An air ram drives the loose plunger of a sealant cartridge. Between them goes the part to be designed: it sits on the ram's rod and pushes inside the plunger's cup.

Measure upward from the cup's floor. The cup is 44.6 mm in bore and 18 mm deep. The rod ends at 4 mm, with an M8 thread up to 25 mm, and a thin M8 nut 4 mm high must lock the part. With the ram drawn in, a fixed flange stands at 17 mm; in its middle is a recess 30 mm in diameter up to 21 mm, and a bore threaded M22 x 1.5 beyond that leaves room for the nut.

The ram pushes with 188 N over a 186 mm stroke. Air at up to 6 bar fills the room above the plunger and must reach it freely. Sealant may get on the part, and operators enter a new cartridge by hand. One goes in each of 300 machines a year.

Sealant comes off acetal easily, and the load is light: 188 N on the roughly 1270 mm² front face is 0.15 MPa. The part is turned from acetal bar, with the M8 thread tapped right through.

The disc is 44 mm in diameter, so 0.3 mm is left all round in the cup. That steers the plunger straight and lets air past. Its front edge tapers to 41 mm over 1.5 mm, to find the cup when a new cartridge goes in.

The disc is 12 mm thick, which leaves 5 mm to the flange when the ram is drawn in. A 20 mm hub carries on to 20 mm height and enters the flange's recess. It lengthens the thread: the rod engages over 16 mm, two diameters, which suits a plastic thread. The locknut seats on the hub's top. The rod stops 4 mm short of the front, so only the acetal touches the plunger.

The part in CadQuery (millimetres):

```python
"""Pusher."""

import cadquery as cq

PUSHER_D = 44
PUSHER_H = 20


def turn(profile):
    """Revolves a list of (diameter, z) about z."""
    return (
        cq.Workplane("XZ")
        .polyline([(d / 2, z) for d, z in profile])
        .close()
        .revolve(360, (0, 0), (0, 1))
    )


pusher = turn([(8, 0), (PUSHER_D - 3, 0), (PUSHER_D, 1.5), (PUSHER_D, 12), (20, 12), (20, PUSHER_H - 1), (18, PUSHER_H), (8, PUSHER_H)])

result = pusher
```
